A carrier's 6 mm steel deck has an opening for changing the battery, 322 x 190 mm, with a tab 62 wide and 25 deep in the middle of one long side. The loose lid is also 6 mm thick and 1.5 mm smaller all round. Something under the deck must hold the lid flush with it. The full 100 kg load may stand on the lid, at worst with its weight on 100 mm of the edge. A battery of 240 x 160 and a clamp strip 296 mm long have to pass through. From the opening's centre, with the tab toward +y, hexagon posts of 17 mm across flats stand under the deck at (0, -113), (±156, -113) and (±180, -23). 120 a year, coated with the deck.

Deck and lid are equally thick, so a flat frame welded under the deck brings them flush without any step or adjustment. I laser-cut it in one piece from 3 mm S235, tab included; four separate strips would save sheet but have to be aligned.

It reaches 9 mm into the opening. After the lid's 1.5 mm gap, 7.5 mm of support remain all round. The clear opening is 304 x 172, which passes the strip with 4 mm at each end and the battery with 6 mm on each long side.

Outward it laps the deck by 4 mm, and an unbroken fillet weld of 3 mm leg runs all round its outer edge. The weld ends 7 mm out from the opening, 1 mm short of the nearest posts' corners. With a lap of 7 mm the sheet itself would end there, which leaves room only for stitch welds between the posts.

With 1,000 N on 100 mm of edge, each millimetre carries 10 N. At the inner edge, 13 mm from the weld along the outer one, that bends the sheet to 6 x 10 x 13/3² = 87 MPa, well below the 235 MPa yield. Sheet of 2 mm with a lap of 7 mm would weigh a sixth less, but at 6 x 10 x 16/2² = 240 MPa the full load on so short a piece of edge might leave a slight bend.

The weld decides the thickness. The same bending opens it at the root, and with a throat of 2.1 mm it sees 6 x 10 x 13/2.1² = 177 MPa, still below yield. So the ledge holds the full load on 100 mm of edge. A fillet on a 2 mm edge has a throat of only 1.4 mm. With the 7 mm lap, even an unbroken one would see 6 x 10 x 16/1.4² = 490 MPa, and S235 may break from 360 MPa.

The model, in CadQuery:

```python
"""Hatch ledge."""

import cadquery as cq

HATCH_W = 322
HATCH_L = 190
TAB_W, TAB_L = 62, 25
# An unbroken fillet weld of 3 mm leg, not drawn, joins the ledge's outer edge to the deck
LEDGE_T, LEDGE_IN, LEDGE_OUT = 3, 9, 4  # how far the ledge reaches into the opening and under the deck


def hatch_plate(grow, radius):
    """The deck's opening with its tab, about the opening's middle, as a plate of the ledge's thickness."""
    return (
        cq.Workplane("XY")
        .rect(HATCH_W + 2 * grow, HATCH_L + 2 * grow)
        .extrude(LEDGE_T)
        .union(
            cq.Workplane("XY")
            .center(0, HATCH_L / 2)
            .rect(TAB_W + 2 * grow, 2 * (TAB_L + grow))
            .extrude(LEDGE_T)
        )
        .edges("|Z")
        .fillet(radius)
    )


ledge = hatch_plate(LEDGE_OUT, 4).cut(hatch_plate(-LEDGE_IN, 4))

result = ledge
```
